- Hangs a warning beacon behind the end plate of a rail cart.
- Datum: inner face of the end plate, midway between two M6 bolts that are 126 mm apart on a level line.
- The beacon hangs from a level face 62 mm below the bolts. Its centre is 83 mm behind the plate and 23 mm towards the cart's middle.
- Beacon: 124 mm across, 0.7 kg, two M5 screws 90 mm apart along the cart, and a 16 mm cable spout between them, pointing up.
- Room: a stringer 125 mm towards the cart's middle, a beam web 87 mm the other way, a channel 180 mm behind the plate, the deck 91 mm above the bolts.
- Rail joints shake it. Indoors.
- 60 a year.

An upright face for the bolts and a level one for the beacon make an angle, so one bend in a laser-cut strip is enough. I use 4 mm S235. The shelf weighs 0.7 kg, as much as the beacon, and shakes with it. Even a jolt of ten times their weight puts only about (70 N x 83 mm + 70 N x 73 mm) / 427 mm³ = 26 MPa into the bend, so the thickness serves stiffness against shaking.

The width is 160 mm. It takes both bolts with 17 mm beyond each centre, and stays 7 mm off the beam's web. The shelf runs 145 mm back, just to the beacon's rear edge. The upright leg is 80 mm high and ends 18 mm above the bolts.

The beacon's holes sit 23 mm off the middle, as its place demands. Two are 5.5 mm for the screws, and one of 22 mm passes the cable spout. At this size the piece can be tumbled, which breaks all its edges at once.

CAD program (CadQuery, mm):

```python
"""Beacon bracket. The origin lies on the end plate's inner face, 362 below the midpoint between the M6 bolts; x runs back from the plate, y up, and z away from the cart's middle."""

import cadquery as cq

CLEAR = {4: 4.5, 5: 5.5, 6: 6.6, 8: 9, 12: 13.5, 16: 18}  # clearance holes by thread
DECK_L = 3100
LIP = 5
END_T = 12
END_Y = DECK_L / 2 - LIP - END_T  # inner face
BEACON_X = 720
BEACON_Y = -1450
BEACON_Z = 300
BEACON_SCREW_X, BEACON_SCREW_Z = (680, 806), 362
BRACKET_T = 4
BRACKET_R = 5
BRACKET_L = 145
BRACKET_W = 160
BRACKET_TOP = 380
BEACON_PCD = 90
BRACKET_X = sum(BEACON_SCREW_X) / 2

BRACKET_HOLES = [(BEACON_Y + END_Y + u, BEACON_X - BRACKET_X, d) for u, d in ((-BEACON_PCD / 2, CLEAR[5]), (0, 22), (BEACON_PCD / 2, CLEAR[5]))]

bracket = (
    cq.Workplane("XY")
    .moveTo(0, BRACKET_TOP)
    .lineTo(0, BEACON_Z)
    .lineTo(BRACKET_L, BEACON_Z)
    .lineTo(BRACKET_L, BEACON_Z + BRACKET_T)
    .lineTo(BRACKET_T, BEACON_Z + BRACKET_T)
    .lineTo(BRACKET_T, BRACKET_TOP)
    .close()
    .extrude(BRACKET_W / 2, both=True)
    .edges(cq.selectors.NearestToPointSelector((BRACKET_T, BEACON_Z + BRACKET_T, 0)))
    .fillet(BRACKET_R)
    .edges(cq.selectors.NearestToPointSelector((0, BEACON_Z, 0)))
    .fillet(BRACKET_R + BRACKET_T)
)

bracket = bracket.cut(
    cq.Workplane("YZ")
    .pushPoints([(BEACON_SCREW_Z, x - BRACKET_X) for x in BEACON_SCREW_X])
    .circle(CLEAR[6] / 2)
    .extrude(BRACKET_T, both=True)
)
for x, z, d in BRACKET_HOLES:
    bracket = bracket.cut(
        cq.Workplane("XZ", origin=(x, BEACON_Z, z)).circle(d / 2).extrude(BRACKET_T, both=True)
    )

result = bracket
```
